Both ends of the exhaust silencer need closing, gas-tight and for good. There is no pipe through either end; inlet and outlet are in the shell's side.

Interfaces, from the end edge of the shell:
- Shell: round, bore 197, wall 1.5. The closure's outer face should lie 3 inside the edge, to leave a ledge for the joint.
- At one end, a sleeve of 173 outside diameter and the fibre packed round it butt against the closure's inner face, 5 from the edge. The closure must keep the fibre in.
- Outside, a heat jacket lies over the end.

The exhaust's pressure is 0.1 bar at most, and it pulses. The jacket is rated at 550 °C and holds the heat in, so expect hot metal, with condensate after each stop. Use the same piece at both ends: 600 a year.

With no pipe to carry, a plain flat disc is enough. It is cut to 196.5 and welded all round in the 3 mm ledge, which makes the end gas-tight. A disc of the full bore, 197, would have no play, and a shell rolled slightly small wouldn't take it. The weld closes the gap of 0.25 all round.

The thickness is 2 mm. At 0.1 bar the disc carries 0.01 x 196.5² x 0.785 = 303 N. Even if its edge were free to turn, the stress in the middle would be 1.24 x 0.01 x 98.25² / 2² = 30 MPa. That leaves room for the strength that S235 loses when hot. It is also a little thicker than the 1.5 shell, which helps against rust from condensate.

A dished end would be stiffer, but it would need a press tool and would leave a gap behind the fibre. The flat face meets sleeve and packing squarely.

The disc is laser cut, and the finished silencer gets heat-resisting paint. Both faces are alike, so it can't be fitted the wrong way round.

The part in CadQuery (millimetres):

```python
"""Silencer cap. The origin is the middle of its thickness, 4 inside the shell's end edge; the shell's axis is Y."""

import cadquery as cq

SHEET = 2
PIPE_T = 1.5
SILENCER_D = 200

SILENCER_BORE = SILENCER_D - 2 * PIPE_T
CAP_D = SILENCER_BORE - 0.5  # enters a shell rolled slightly small; the weld closes the gap

result = cq.Workplane("XZ").circle(CAP_D / 2).extrude(SHEET / 2, both=True)
```
